- Task: draw the liquid out of one well of a 96-well plate. Eight needles work side by side on one pump.
- Heights are measured down from the top face of the PPSU manifold that holds them.
- Seat: a 2.00 mm bore from the underside, at 18 mm, up to a step at 8.6 mm. A 1.3 mm hole leads on to the suction gallery at 5 mm.
- A second row of tubes sits 3 mm away in seats of the same bore, pressed in between 14 and 18 mm.
- Tip: at 34.6 mm, which puts it 0.5 mm above the floor of a 6.8 mm well.
- The pump draws 5 l/min of air in all. The last full well must still empty when the other seven needles suck air.
- Exposure: samples, buffer, ethanol, and steam at 121 °C while fitted in the manifold. The joint must stay tight without glue.
- 8,000 a year.

Wells never empty at the same moment, and an empty one lets air in. The bore decides whether the last well still drains. With seven needles open, each passes 12 cm³/s of air, or 24 m/s in a 0.8 mm bore. Friction over 26 mm and the velocity head hold about 890 Pa, while lifting water 30 mm to the gallery takes 290 Pa. A 1.2 mm bore would hold only about 175 Pa.

The needle is drawn 316 tube, ground outside. It is 26 mm long, from the step in the seat to the tip, so pushing it home sets its height. The shank is 2.02 mm thick, 0.02 mm over the seat. Steam heat opens the plastic by about 0.008 mm more than the steel grows, so about 0.012 mm of the fit is left; its tightness in steam is to be tested. A 0.9 mm taper starts it straight.

Only the top 5 mm is shank. Below it the stem narrows to 1.6 mm and clears the seat, so the 1 mm web to the other row is never pressed from both sides at one height.

CAD program (OpenSCAD, mm):

```openscad
// Suction needle.

$fn = 96;

needle_d = 2.02;

d = 1.6;
bore = 0.8;
length = 26;
grip = 5;

// A solid of revolution from [diameter, z] points.
module turned(points) {
    rotate_extrude()
        polygon([for (p = points) [p[0] / 2, p[1]]]);
}

// From the tip up: the stem, the shank that seals in its seat, and a lead-in.
function needle_outline(top, shank) = [
    [d, 0],
    [d, shank - 1],
    [needle_d, shank],
    [needle_d, top - 0.9],
    [1.7, top]
];

turned(concat([[bore, length], [bore, 0]], needle_outline(length, length - grip)));
```
